- Carries the soft tyre of a floor robot's drive wheel and takes its torque from the axle.
- Datum: the wheel's middle plane, outboard positive.
- Axle: 6 mm across, with a flat that leaves 5 mm, from −2 to +6.7; an M2.5 thread in its outer end.
- The outer bearing ends at −2. Its inner ring is 8.2 mm across and turns with the axle. The fixed boss round it is 17.2 mm across and also ends at −2.
- The suspension arm's flank lies at −9.8, the wheel well's wall at +12.
- Tyre: 72 mm outside, 17.6 mm wide, about 4 mm of rubber.
- Torque 0.25 N m rated, 0.8 N m peak; about 25 N of weight, plus knocks at door sills.
- Wet floors, grit, hair.
- 600,000 a year, two per robot.

The axle's flat sets the material. At 0.8 N m, pressed over 6.7 mm of length, its edge bears with about 70 MPa. Plain nylon would creep there, so I take 30 % glass-filled nylon, injection moulded.

The bearing boss reaches deep into the wheel, so the hub is a cup open inboard: a 64 mm rim with 2 mm walls and a 2 mm web near the outer face. Six ribs, 1.4 mm thick, tie the web to the centre and stay 1.5 mm clear of the fixed boss. The centre's nose is 8 mm across, so it touches only the bearing's inner ring.

The seat is 0.08 mm tight on the axle, behind a tapered lead-in. A 2.7 mm hole takes an M2.5 screw, which clamps the last 1 mm of web against the axle's end. The tyre is moulded over the rim, and twelve half-round keys, 1 mm high, stop it from turning.

The part in build123d (millimetres):

```python
"""Wheel hub."""

import functools
import math
from build123d import *

DRAFT = 0.6
WALL = 2
CUT = Mode.SUBTRACT
ORIGIN = [(0, 0)]
GRIP = 0.08
AXLE_D = 6
AXLE_FLAT = 5
AXLE_L = 35
AXLE_SEAT = 8.8
BEARING_SPAN = 17.5
TRACK = 254
WHEEL_W = 17.6
HUB_R = 32
ARM_X = 98
AXLE_Z = 0.7


def rect(x0, x1, y0, y1, r=0, less=0):
    """A rectangle between those edges, set in by less, with corner radius r."""
    w, h = abs(x1 - x0) - 2 * less, abs(y1 - y0) - 2 * less
    with BuildSketch() as sketch:
        with Locations(((x0 + x1) / 2, (y0 + y1) / 2)):
            RectangleRounded(w, h, max(r - less, 0.8)) if r else Rectangle(w, h)
    return sketch.sketch


def discs(points, d):
    with BuildSketch() as sketch:
        with Locations(*points):
            Circle(d / 2)
    return sketch.sketch


def outline(*corners):
    """A polygon; a corner (x, y, r) is rounded."""
    with BuildSketch() as sketch:
        with BuildLine():
            Polyline(*[c[:2] for c in corners], close=True)
        make_face()
        for x, y, r in (c for c in corners if len(c) == 3):
            fillet(sketch.vertices().sort_by_distance((x, y))[0], r)
    return sketch.sketch


def flatted(d, across):
    """A round with one flat, on its +y side."""
    return discs(ORIGIN, d) & rect(-d, d, -d, across - d / 2)


def drafted(sketch, z0, z1, angle=DRAFT):
    """The sketch drawn from z0 to z1, narrowing on the way."""
    way, solids = Vector(0, 0, math.copysign(1, z1 - z0)), []
    for face in sketch.faces():
        with BuildPart() as part:
            extrude(Pos(0, 0, z0) * face, abs(z1 - z0), dir=way)
            if angle:
                flanks = [f for f in part.faces() if f.bounding_box().size.Z > abs(z1 - z0) / 2]
                draft(flanks, Plane((0, 0, z0), z_dir=way), angle)
        solids += part.solids()
    return Part(solids)


def prism(sketch, z0, z1, mode=Mode.ADD, angle=DRAFT):
    add(drafted(sketch, z0, z1, angle), mode=mode)


def straight(sketch, z0, z1, mode=Mode.ADD):
    prism(sketch, z0, z1, mode, 0)


def post(points, d, z0, z1, mode=Mode.ADD):
    prism(discs(points, d), z0, z1, mode)


def bore(points, d, z0, z1):
    straight(discs(points, d), z0, z1, CUT)


def socket(d, across_flat, mouth, z0, z1, grip=GRIP):
    """A seat for a flatted shaft from z0 to z1, tight by grip, behind a lead-in that starts at mouth."""
    prism(flatted(d + 0.3, across_flat + 0.3), mouth, z0, CUT, 2)
    straight(flatted(d - grip, across_flat - grip), z0, z1, CUT)


def turned(*corners):
    """An (r, z) profile turned about z."""
    with BuildPart() as part:
        revolve(Plane.XZ * outline(*corners), Axis.Z)
    return part.part


HUB_Z = TRACK / 2 - ARM_X  # middle of the wheel, on the arm's z


@functools.cache
def make_wheel_hub():
    half, nose, end = WHEEL_W / 2, AXLE_Z + AXLE_SEAT + BEARING_SPAN - HUB_Z, AXLE_Z + AXLE_L - HUB_Z
    with BuildPart() as part:
        post(ORIGIN, 2 * HUB_R, -half, half)
        post(ORIGIN, 2 * HUB_R - 2 * WALL, -half, end - 1, CUT)
        prism(discs(ORIGIN, 2 * HUB_R - 5), half, end + 1, CUT, 10)
        add(turned((0, nose), (4, nose), (5.2, nose + 1.2), (5.4, end), (0, end)))
        with PolarLocations(0, 6):
            add(drafted(rect(4.5, HUB_R - 1, -0.7, 0.7), end, nose + 1.5))
        with PolarLocations(HUB_R, 12):
            add(drafted(discs(ORIGIN, 2), -half, half - 3))  # keys for the tread
        socket(AXLE_D, AXLE_FLAT, nose, nose + 2, end)
        bore(ORIGIN, 2.7, nose, half)
    return part.part


result = make_wheel_hub()
```
